A toy robot's rechargeable cell lies in a bay in its back, and this door closes the bay so that a child cannot open it without a tool. The bay's opening is 49.2 mm wide and 33.7 mm high in a flat, 1.8 mm thick wall. Measured from the middle of its lower edge, a hole for a 2.6 mm tapping screw stands 38.1 mm up, its mouth widened to 5.9 mm for the nylon washer, 5.5 mm across and 0.8 mm thick, that keeps the screw in the door, and behind the lower rim are two pockets, 12 mm to each side, 8.6 mm wide and 3.4 mm deep. The door must stay within 26.8 mm of the centreline, 6 mm below the opening and 43 mm above its lower edge. A foam pad of 36 x 21 mm is stuck to its inside and presses lightly on the cell. Indoor use; 60,000 a year.

The door has to resist prying fingers with a single screw, so the lower edge hooks in and the top is screwed. I mould it in ABS as a flat plate, 52.6 x 42.8 x 1.8 mm, which lies on the wall round the opening, except at the tabs, and so cannot be pushed in.

Two tabs, 12 mm off centre, reach through the opening. Their toes are 7.2 mm wide and 1.4 mm thick, and catch about 2.3 mm behind the lower rim with 0.2 mm of clearance to the wall. At each tab the plate's lip is cut back by 1.4 mm over a width of 12.6 mm. The toe is then not covered by the plate, and the mould forms it with a straight pull and no slide.

The screw passes a 3.1 mm hole. The plate's edges lean at 4°, and its upper corners are cut off at 5 mm.

The part in CadQuery (millimetres):

```python
"""Battery door. It lies on the bay's rim except at the two tabs, which hook behind the lower rim, and is screwed at the top.

The origin is the robot's: x = 0 is the centreline, z points up and y out of the back.
The opening's lower edge lies at z = 186.9, and the wall's outer face at y = 45.
"""

import math
import cadquery as cq

WALL = 1.8
DRAFT = 1
CLEAR_D = 3.1


def rect(a0, a1, b0, b1):
    return [(a0, b0), (a1, b0), (a1, b1), (a0, b1)]


SPINE_Y = -8  # the upright plane from which heights toward the back are measured
PACK_H = 53
BAY = (24.5, 187, 220.5)
DOOR_SCREW = (0, 225)
DOOR_TABS = (-12, 12)
DOOR_LIP = 1.4


def slope(degrees):
    return math.tan(math.radians(degrees))


def loft(h0, outline0, h1, outline1):
    """Straight faces between two outlines of (x, z), at heights h0 and h1 toward the back."""
    return (
        cq.Workplane("XZ", origin=(0, SPINE_Y + h0, 0))
        .polyline(outline0).close()
        .workplane(offset=h0 - h1)
        .polyline(outline1).close()
        .loft(ruled=True)
    )


half, z0, z1, tab = BAY[0] + 1.8, BAY[1] + 0.2, DOOR_SCREW[1] + 3.6, DOOR_TABS[1]


def door_outline(by):
    """The door's outline with every side moved inward by that much."""
    low, corner = z0 - DOOR_LIP + by, 5 + by * slope(22.5)
    right = [
        (tab - 6.3 - by, low),
        (tab - 6.3 - by, z0 + by),
        (tab + 6.3 + by, z0 + by),
        (tab + 6.3 + by, low),
        (half - by, low),
        (half - by, z1 - corner),
        (half - corner, z1 - by),
    ]
    return right + [(-x, z) for x, z in reversed(right)]


door = loft(PACK_H, door_outline(0), PACK_H + WALL, door_outline(WALL * slope(4)))

hook_h0, hook_h1 = PACK_H - WALL - 1.6, PACK_H - WALL - 0.2
lean = (hook_h1 - hook_h0) * slope(DRAFT)
for x in DOOR_TABS:
    stem = loft(
        hook_h0, rect(x - 3.7, x + 3.7, z0 - 0.2, z0 + 1.5),
        PACK_H, rect(x - 3.8, x + 3.8, z0, z0 + 1.6),
    )
    hook = loft(
        hook_h0, rect(x - 3.6, x + 3.6, z0 - 2.6, z0 + 1),
        hook_h1, rect(x - 3.6 + lean, x + 3.6 - lean, z0 - 2.6 + lean, z0 + 1 - lean),
    )
    door = door.union(stem).union(hook)

screw_hole = (
    cq.Workplane("XZ", origin=(0, SPINE_Y + PACK_H + 3, 0))
    .moveTo(*DOOR_SCREW)
    .circle(CLEAR_D / 2)
    .extrude(4)
)

result = door.cut(screw_hole)
```
